Inside a robot's service station, one part carries the waste-water pan and the drain pump. The cabinet around it is coated mild steel, 300 a year.

Datum: middle of the cabinet's front face, x to the right, y rearward.
- The cabinet's front and sides stand on this part, with their outer faces at y 0 and x = ±212. The plinth that carries the cabinet is welded on below, with its front at y 6 and its sides at x = ±210. The removable back panel starts at y 238.5 and must not bind.
- Pan: GN 1/4, rim 265 × 162 mm, body 245 × 142 mm, centred at (-76, 110). It hangs by its rim, about 4 kg when full, and lifts out by hand.
- Drain pump, 0.85 kg: two M4 fixings at (73, 140) and (197, 140).
- Waste hose: passes in a snap-in bushing for a 44 mm hole at (171, 203).
- Tray guide: 4.2 mm screws from below at (-191.5, 17) and (-125.5, 17).
- Optional arm: one 4.2 mm tapping screw from above at (162, 30).
- Two M5 screws above, at (128, 50) and (128, 86), are driven from below.

The pan and the pump weigh about 5 kg, and three edges are welded to the cabinet, so flat 1.5 mm DC01 is enough. The cabinet's weight crosses the sheet only near those edges: even the whole station's 27 kg, all on the front wall and 6 mm ahead of the plinth's, would bend it to only about 10 MPa. It is laser-cut with no folds and coated with the cabinet after welding.

The pan's opening is 247 × 144 mm, 1 mm larger than the pan's body on each side. That leaves the rim a ledge of 9 mm all round, and the corners have 20 mm radii like the pan's.

The sheet ends 1 mm short of the back panel, so the panel goes on and off freely. Two 12 mm holes let a screwdriver through to the screws above. Their twins on the left need none, because they lie over the pan's opening. The pump's holes are 4 mm, for studs pressed into the sheet, so its nuts go on from above. The tray guide's holes are 4.8 mm clearance, and the arm's is 3.3 mm for a tapping screw to bite.

CAD program (CadQuery, mm):

```python
"""Station floor. x and y are the brief's; z counts up from the ground, and the sheet's top is at z 170."""

import cadquery as cq

SIDES = (-1, 1)

CABLE_WAY_D = 44
SHEET = 1.5
ST_X = 212
ST_DEPTH = 240
ST_FLOOR_Z = 170
ARM_SCREW = (162, 30)  # holds the short drain arm, where one is fitted
STAND_SCREWS = [(128, y) for y in (50, 86)]
BACK_Y = ST_DEPTH - SHEET
PAN, PAN_AT = (265, 162, 100), (-76, 110, ST_FLOOR_Z)  # EN 631 GN 1/4
TRAY_X = -158.5
SLEEVE_SCREWS = [(TRAY_X + s * 33, 17) for s in SIDES]
WASTE_WAY_AT = (171, 203)
DRAIN_PUMP, DRAIN_PUMP_AT = (110, 70, 75), (135, 140)
PUMP_EARS = [(DRAIN_PUMP_AT[0] + s * (DRAIN_PUMP[0] / 2 + 7), DRAIN_PUMP_AT[1]) for s in SIDES]

pan_opening = (
    cq.Workplane("XY", origin=PAN_AT)
    .rect(PAN[0] - 18, PAN[1] - 18)
    .extrude(-SHEET)
    .edges("|Z")
    .fillet(20)
)

floor = (
    cq.Workplane("XY", origin=(0, 0, ST_FLOOR_Z - SHEET))
    .center(0, (BACK_Y - 1) / 2)
    .rect(2 * ST_X, BACK_Y - 1)
    .extrude(SHEET)
    .edges("|Z")
    .fillet(2)
    .cut(pan_opening)
    .faces(">Z")
    .workplane(origin=(0, 0, ST_FLOOR_Z))
    .pushPoints([WASTE_WAY_AT])
    .hole(CABLE_WAY_D)
    .pushPoints(STAND_SCREWS)
    .hole(12)  # for the screwdriver
    .pushPoints(SLEEVE_SCREWS)
    .hole(4.8)
    .pushPoints([ARM_SCREW])
    .hole(3.3)
    .pushPoints(PUMP_EARS)
    .hole(4)
)

result = floor
```
